A glass lifter's boom hinges on its column, and its lift cylinder pushes on the boom, through the same joint design: a pin held in two cheeks, turning in bushes between them. Each machine has both joints, so 300 pins a year are needed.

Joint, measured from its middle:
- cheeks 8 mm thick, inner faces at ±60 mm, holes 30 mm
- two PTFE-lined bronze bushes, 30 mm bore and 30 mm long, centred at ±44 mm
- a flat cap over each end, at least 40 mm across, with a 10.5 mm hole for an M10 screw; it should bear on the cheek

Duty: up to 59 kN across the pin, slow swings of under 90°, rain and grit, no greasing. Dealers must be able to draw the pin on site.

Each side carries 29.5 kN from bush to cheek across 20 mm, so the pin bends with 590 N m. For a 30 mm pin that is about 225 MPa, which is all that plain S235 can take at this thickness. Quenched and tempered 42CrMo4 gives ample margin.

The lining runs dry against the pin, so the surface matters as much as the core. It is induction hardened, ground and hard chromed, which keeps grit and rust from roughening it.

The diameter is 29.94 mm, for 0.06 of play. The length is 135.6 against 136 over the cheeks, so each cap seats on its cheek and not on the pin. Both ends are tapped M10, 24 mm deep; with the caps off, a screw in that thread draws the pin. Chamfers of 1 mm guide it through the bushes without cutting their lining.

The model, in FreeCAD:

```python
"""Pivot pin."""

import math
import FreeCAD as App
import Part
from FreeCAD import Vector

OUTER_W = 120
CHEEK_T = 8
CHEEK_OUT = OUTER_W / 2 + CHEEK_T
PIN_D = 30
PIN_PLAY = 0.06
PIN_THREAD = 24
PITCH = {3: 0.5, 4: 0.7, 5: 0.8, 6: 1, 8: 1.25, 10: 1.5, 12: 1.75, 16: 2, 20: 2.5}


def tan(angle):
    return math.tan(math.radians(angle))


DOWN = App.Rotation(Vector(1, 0, 0), 180)


def barrel_of(diameter, z0, z1):
    return Part.makeCylinder(diameter / 2, z1 - z0, Vector(0, 0, z0))


def drilled(part, places, diameter, depth, point=False):
    """Holes that go down from each place; a blind one ends in the drill's point."""
    hole = barrel_of(diameter, -depth, 0)
    if point:
        tip = diameter / 2 / tan(59)
        hole = hole.fuse(Part.makeCone(0, diameter / 2, tip, Vector(0, 0, -depth - tip)))
    for place in places:
        part = part.cut(hole.transformed(place.toMatrix()))
    return part


def tapped(part, places, size, depth):
    """Blind tapped holes, drilled three pitches deeper."""
    part = drilled(part, places, size, depth)
    return drilled(part, places, size - PITCH[size], depth + 3 * PITCH[size], point=True)


diameter = PIN_D - PIN_PLAY
length = 2 * CHEEK_OUT - 0.4

end = length / 2
bar = barrel_of(diameter, -end, end)
bar = bar.makeChamfer(1, [e for e in bar.Edges if isinstance(e.Curve, Part.Circle)])
bar = tapped(
    bar,
    [App.Placement(Vector(0, 0, end), App.Rotation()), App.Placement(Vector(0, 0, -end), DOWN)],
    10,
    PIN_THREAD,
)

result = bar
Part.show(result)
```
